A slide switch has to sit firmly behind a toy's circuit board while a fork pushes its knob. Datum: the lower board screw, on the board's rear face.

- Board screws: 2 mm, at 0 and 11 mm up. They clamp the board to posts in front and may hold more.
- A pilot blade, 1.1 × 3.4 mm, comes through the board 4.2 mm up and stands 1.5 mm out.
- Switch: 12.6 mm long, front to back, 6 mm wide, 5 mm high, with its top 5.8 mm below the datum. One end touches the board. The knob points down and slides 2.25 mm each way; wired pins stand 2.8 mm up, within 3 mm of width.
- The fork pushes with 2 N, 14 mm below the datum. It is 3.4 mm wide, and its tips swing up to 11.5 mm below the datum.
- A socket on the board begins 5.1 mm to one side, from 8.8 to 12.3 mm up.
- Quantity: 200,000 a year.

The board's own screws can carry this piece, so it needs no fasteners of its own. The push makes only 2 × 14 = 28 N·mm, which two screws 11 mm apart take easily.

It is a moulded ABS channel. At the bottom is a pocket for the switch with 0.15 mm of play across the switch at its rear wall, which the draft widens to about 0.47 mm at the board. It is open above and below over 4 mm of width for pins, knob and the tips of the fork, which swing about 0.6 mm into the lower slot. From there a 1.4 mm plate runs up the board under both screws. Sloping flanks join the two and keep the pocket from nodding. At 9.1 mm overall width it clears the socket by about 0.5 mm.

Play along the switch would be lost travel at the knob. A small cone on the pocket's rear wall is therefore 0.2 mm too long, to crush as the screws pull the switch against the board. A mere 0.04 mm would be too little: switch and pocket together easily vary by ±0.15 mm, so a short switch would stay loose by about 0.1 mm. With 0.2 mm, a short switch still crushes the cone by 0.2 - 0.15 = 0.05 mm, and a long one by 0.2 + 0.15 = 0.35 mm. The pocket is 0.3 mm deeper than the switch is long, which makes the cone 0.5 mm high and leaves 0.15 mm for what is crushed. The cone is 1.1 mm across its foot and only 0.1 mm across its tip, so that it crushes easily. A slot fits over the pilot blade and sets the position.

Everything opens toward the board or straight away from it, so a simple two-part mould makes it.

The model, in FreeCAD:

```python
"""Switch holder. A channel on the board's screws, with a pocket for the switch; a crush pip clamps the case against the board.
x runs forward, z up; the brief's datum lies at x = 1.6, y = 0, z = 3."""

import math
import FreeCAD as App
import Part
from FreeCAD import Vector

DRAFT = 0.7  # degrees, on posts, ribs and bores
SCREW_HOLE = 2.3
SWITCH_SIZE = (12.6, 6, 5)
SWITCH_Z = -7.8
HOLDER_T, HOLDER_PLAY, CRUSH_ROOM, CRUSH = 1.4, 0.15, 0.3, 0.2  # the room is behind the switch; the pip is longer than it by CRUSH, since switch and pocket vary by 0.15
BOARD_X = 1.6
BOARD_Z = (-9, 17)
BOARD_SCREWS = [(0, 3), (0, 14)]
TONGUE_Z, TONGUE, TONGUE_PLAY = 7.2, (1.1, 3.4), 0.15  # locates board and switch holder


def rib(ys, zs, x0, x1, draft=DRAFT):
    """A drafted block over ys by zs, which is to size at x0."""
    (y0, y1), (z0, z1) = sorted(ys), sorted(zs)
    inset = abs(x1 - x0) * math.tan(math.radians(draft))
    low, high = sorted([(x0, y0, y1, z0, z1),
                        (x1, y0 + inset, y1 - inset, z0 + inset, z1 - inset)])
    xa, ya0, ya1, za0, za1 = low
    xb, yb0, yb1, zb0, zb1 = high
    # a wedge tapers along its own y: turn its x, y, z to z, x, y
    wedge = Part.makeWedge(za0, xa, ya0, yb0, zb0, za1, xb, ya1, yb1, zb1)
    wedge.Placement = App.Placement(Vector(0, 0, 0), App.Rotation(Vector(1, 1, 1), -120))
    return wedge


def about(middle, width):
    return middle - width / 2, middle + width / 2


def tongue(x0, x1, play=0):
    """The pilot that board and switch holder are laid over, or their slots."""
    width, height = TONGUE[0] + play, TONGUE[1] + play
    block = Part.makeBox(x1 - x0, width, height, Vector(x0, -width / 2, TONGUE_Z - height / 2))
    corners = [e for e in block.Edges if e.BoundBox.YLength < 0.01 and e.BoundBox.ZLength < 0.01]
    return block.makeFillet(0.5, corners)


def holder_pocket():
    length, width, height = SWITCH_SIZE
    back = BOARD_X - length - CRUSH_ROOM
    return [rib(about(0, width + HOLDER_PLAY), about(SWITCH_Z + height / 2, height + HOLDER_PLAY), back, BOARD_X + 1, -DRAFT),
            rib(about(0, 4), (SWITCH_Z - 3, SWITCH_Z + height + 3.3), back, BOARD_X + 1, -DRAFT)]


length, width, height = SWITCH_SIZE
back, tang = BOARD_X - length - CRUSH_ROOM, BOARD_X - HOLDER_T
floor, roof = about(SWITCH_Z + height / 2, height + 2 * HOLDER_T)

holder = rib(about(0, width + 2 * HOLDER_T + 0.3), (floor, BOARD_Z[1]), BOARD_X, back - HOLDER_T)

# the flanks slope from the pocket to the upper screw
flanks = [(back - 2, roof), (back, roof), (tang, BOARD_SCREWS[1][1] - 2), (tang, BOARD_Z[1] + 1), (back - 2, BOARD_Z[1] + 1)]
outline = Part.makePolygon([Vector(x, -width, z) for x, z in flanks + flanks[:1]])
holder = holder.cut(Part.Face(outline).extrude(Vector(0, 2 * width, 0)))

holder = holder.cut(rib(about(0, width), (roof, BOARD_Z[1] + 1), tang, back - 2, -DRAFT))
for pocket in holder_pocket():
    holder = holder.cut(pocket)
holder = holder.removeSplitter()

pip = CRUSH_ROOM + CRUSH
holder = holder.fuse(Part.makeCone(pip + 0.05, 0.05, pip, Vector(back, 0, SWITCH_Z + height / 2), Vector(1, 0, 0)))  # crush pip, 0.1 across its tip

for y, z in BOARD_SCREWS:
    holder = holder.cut(Part.makeCylinder(SCREW_HOLE / 2, HOLDER_T, Vector(tang, y, z), Vector(1, 0, 0)))
holder = holder.cut(tongue(tang, BOARD_X, TONGUE_PLAY))

result = holder.removeSplitter()
Part.show(result)
```
